The rotating top of a small outrunner motor links magnets, shaft and propeller. It turns at 30,000 rpm. Datum: the motor's axis, z from its mounting face, in mm.

- A steel flux ring, 28 outside, is bonded on from below. Its top is at z 14.2, with a seat 26.4 in bore down to z 11.85.
- Fourteen magnets, 18° wide, lie inside the ring between radii 11.7 and 12.7, with their tops at z 13. They need even spacing.
- Fixed coils reach z 13.9, between radii of about 6.9 and 10.4, and need cooling air.
- The shaft has a collar that ends at z 12.9 and a 5.13 press seat above it.
- The propeller sits on a flat face at z 18, with a 13 hub.
- Load: 13 N upward and 0.16 N·m. 6,000 a year.

At this speed the bell must be light and run true, so it is turned from 7075 and the openings are then milled.

The 5.1 mm bore runs from z 12.9 to 18 and presses on the 5.13 mm seat. An 8 mm boss under the roof meets the shaft's collar and stays inside the coils. The roof's underside is at z 14.3, which leaves 0.4 mm over the windings.

Below the rim a spigot of 26.37 mm enters the flux ring with 0.03 mm of play for the adhesive. It is whole for 1.2 mm, down to the magnets' tops. From there it runs on as 14 fingers, 1.5 mm wide and 1 mm long. They space the magnets, so no separate jig is needed.

Six spokes 1.6 mm wide join hub and rim, and the windows between them let air through to the coils. The crown rises to an 11 mm face for the propeller.

The model, in CadQuery:

```python
"""Bell."""

import cadquery as cq

POLES = 14
MAGNET_TOP = 13
BELL_D = 28
RING_TOP = 14.2
RING_SEAT_D = 26.4
BELL_Z, BELL_ROOF, BELL_TOP, BELL_INSIDE_D, BELL_HUB_D, BELL_SEAT_D = 12.9, 14.3, 18, 24.4, 8, 11
BELL_CROWN = [(BELL_D / 2, 14.9), (13, 15.4), (BELL_SEAT_D / 2, 17.3)]
FINGER_W, FINGER_H = 1.5, 1  # the bell's spigot runs on between the magnets as fingers, which space them and guide the ring
FINGER_Z = MAGNET_TOP - FINGER_H
SPOKES, SPOKE_W, WINDOW_R = 6, 1.6, 1.1
RING_PLAY = 0.03
LEAD_IN = 0.3
SPIGOT_D = RING_SEAT_D - RING_PLAY  # bonded in the ring with retaining compound
BELL_BORE = 5.1


def turned(profile):
    """A half section (radius, z), to be revolved about z."""
    return cq.Workplane("XZ").polyline(profile).close().revolve(360, (0, 0, 0), (0, 1, 0))


def bell_windows():
    spokes = (
        cq.Workplane("XY")
        .polarArray(BELL_INSIDE_D / 2, 0, 360, SPOKES)
        .rect(BELL_INSIDE_D - BELL_HUB_D, SPOKE_W)
        .extrude(BELL_TOP)
    )
    return (
        cq.Workplane("XY")
        .circle(BELL_INSIDE_D / 2)
        .circle(BELL_SEAT_D / 2)
        .extrude(BELL_TOP)
        .cut(spokes)
        .edges("|Z")
        .fillet(WINDOW_R)
    )


bore, spigot, c = BELL_BORE / 2, SPIGOT_D / 2, LEAD_IN
underside = [(bore, BELL_Z + c / 3), (bore + c / 3, BELL_Z), (BELL_HUB_D / 2, BELL_Z), (BELL_HUB_D / 2, BELL_ROOF), (BELL_INSIDE_D / 2, BELL_ROOF), (BELL_INSIDE_D / 2, FINGER_Z)]
rim = [(spigot - c, FINGER_Z), (spigot, FINGER_Z + c), (spigot, RING_TOP), (BELL_D / 2, RING_TOP)]

fingers = (
    cq.Workplane("XY")
    .workplane(offset=FINGER_Z)
    .polarArray(spigot, 0, 360, POLES)
    .rect(BELL_D - BELL_INSIDE_D, FINGER_W)
    .extrude(FINGER_H)
)
finger_gaps = (
    cq.Workplane("XY")
    .workplane(offset=FINGER_Z)
    .circle(BELL_D / 2)
    .circle(BELL_SEAT_D / 2)
    .extrude(FINGER_H)
    .cut(fingers)
)

result = (
    turned([*underside, *rim, *BELL_CROWN, (BELL_SEAT_D / 2, BELL_TOP), (bore, BELL_TOP)])
    .cut(bell_windows())
    .cut(finger_gaps)
)
```
